In a patrol robot with two separately sprung drive wheels, this part joins the two swing arms so that the body does not lean freely: each millimetre of height difference between the wheels should shift about 5 N from one to the other. The arms pivot on a common cross line; taking that as datum, the wheels' axle is 216 mm behind it, and each arm offers a flat seat 32 mm above it, from 119 to 167 mm behind. The seats run from 137.9 to 186.1 mm on either side of the robot's middle, each with four M6 screws at 162 ± 14 mm across and 143 ± 15 mm behind. When both wheels rise together it must not resist. At worst one wheel stands 10 mm up and the other hangs about 14 mm down. From mid-play, each arm can slide 0.3 mm either way along its pivot. Floor splash reaches it; 60 a year.

A flat leaf across both arms does this without joints: it rides along when they swing together and bends to an S when they differ. It is laser-cut from tempered spring steel, 372.2 × 46 × 2.66 mm, and lies under the heads of the arms' own screws. Zinc flake protects it from splash.

The seats are above the pivot line, so when the arms differ the ends also part fore and aft, and the leaf must bend on edge. Stiffness on edge grows with the cube of the width; at the full 46 mm it would be (46/16)³ = 24 times that of a 16 mm strip. I therefore waist the leaf to 16 mm between the arms and keep 46 mm only where it is clamped. Blends of 40 mm radius end at the arms' inner edges, so the width changes without a notch. At the worst wheel positions the S also draws the leaf's ends about 0.6 mm together. Held lengthwise, it would gain over 400 MPa of tension; the arms' play along their pivots must take this up. From mid-play they can come only 2 × 0.3 = 0.6 mm together, which leaves nothing over, so both arms must be slid outward before the leaf's screws are tightened; they can then come up to 1.2 mm together. I estimate about 800 MPa at the worst wheel positions, to be tested.

The model, in build123d:

```python
"""Roll spring. A leaf under the screws of both arms. It rides along when they swing together, and bends to an S when the body leans.
It lies above the pivots, so its ends then also part fore and aft: the waist lets it bend on edge.
x = 0 is the robot's middle; y = 0 is the wheels' axle, 216 behind the pivot line, with +y to the rear; z = 0 is the arms' seats, 32 above that line."""

import math
from build123d import *

ARM_X = 162
ARM_W = 48.2
FOOT_Y = -73
FOOT_SCREW = (14, 15)
LEAF_W, LEAF_T = 46, 2.66  # the roll spring across both arms: 5 N a mm of difference between the wheels
LEAF_WAIST, LEAF_BLEND = 16, 40  # its width between the arms, and the radius on which it widens to its ends
CUT = Mode.SUBTRACT
SIDES = (1, -1)
CLEAR = {3: 3.4, 4: 4.5, 5: 5.5, 6: 6.6, 8: 9}  # ISO 273 clearance holes


def corners(x, y, at=(0, 0)):
    return [(at[0] + i * x, at[1] + j * y) for i in SIDES for j in SIDES]


ARM_SCREWS = [p for s in SIDES for p in corners(*FOOT_SCREW, (s * ARM_X, FOOT_Y))]

run_out = math.sqrt(LEAF_BLEND**2 - (LEAF_BLEND - (LEAF_W - LEAF_WAIST) / 2) ** 2)
with BuildPart() as leaf:
    with BuildSketch():
        with Locations((0, FOOT_Y)):
            RectangleRounded(2 * ARM_X + ARM_W, LEAF_W, 3)
        with Locations(*[(0, FOOT_Y + s * (LEAF_WAIST / 2 + LEAF_BLEND)) for s in SIDES]):
            SlotCenterToCenter(2 * (ARM_X - run_out) - ARM_W, 2 * LEAF_BLEND, mode=CUT)
        with Locations(*ARM_SCREWS):
            Circle(CLEAR[6] / 2, mode=CUT)
    extrude(amount=LEAF_T)

result = leaf.part
```
